The main circuit board of a medical robot is reached from below, through an opening in a formed plastic belly. The opening is 112 mm wide and 152 long, with 8 mm corners. This part closes it. The belly is 3 mm thick and flat over a width of 169 mm. Four M4 fixing points lie in the metal frame above, at ±42 mm across and ±100 mm along from the opening's centre, with spacers between frame and belly. Nothing stands on the part, but hands brush it, and splashes of saline and disinfectant run down the body. It comes off only for service. 25 a year are needed.

The fixing points lie 24 mm beyond the ends of the opening, and that sets the shape. A plate of 128 by 220 mm overlaps the opening by 8 mm at the sides and 34 at the ends. It takes all four screws, which also clamp the belly against its spacers.

It is flat 5052-H32 sheet, 2 mm thick, laser-cut, with 4.5 mm holes. A formed plastic lid would need a tool and would give under the screw heads. The plate lies on the outside, so the belly needs no recess. Its corners have a 12 mm radius, and tumbling takes the sharpness off the edges before painting, since hands pass under it. There is no gasket; the overlap only sheds splashes.

CAD program (CadQuery, mm):

```python
"""Service hatch, drawn in its place on the robot's body: x across, y from the body's nose, z up from its top face.
The opening's centre is at x = 0, y = 727.5, and the belly's underside at z = -133."""

import cadquery as cq

BELLY = -133
CLEAR = {2: 2.4, 3: 3.4, 4: 4.5, 5: 5.5, 6: 6.6, 8: 9, 10: 10.5}


def grid(us, vs):
    return [(u, v) for u in us for v in vs]


RAIL_X = 42
RAIL_Y = (140, 1340)
RAIL_PITCH = 25
RAIL_HOLES = [RAIL_Y[0] + RAIL_PITCH * (k + 0.5) for k in range(48)]
SERVICE_SCREWS = grid((-RAIL_X, RAIL_X), RAIL_HOLES[19:28:8])
SERVICE_HATCH = (128, 220, 2)
MAIN_BOARD_Y = RAIL_HOLES[23]


def make_service_hatch():
    width, length, thick = SERVICE_HATCH
    return (
        cq.Workplane("XY", origin=(0, MAIN_BOARD_Y, BELLY - thick))
        .rect(width, length)
        .extrude(thick)
        .edges("|Z")
        .fillet(12)
        .faces(">Z")
        .workplane(origin=(0, 0, BELLY))
        .pushPoints(SERVICE_SCREWS)
        .hole(CLEAR[4])
    )


result = make_service_hatch()
```
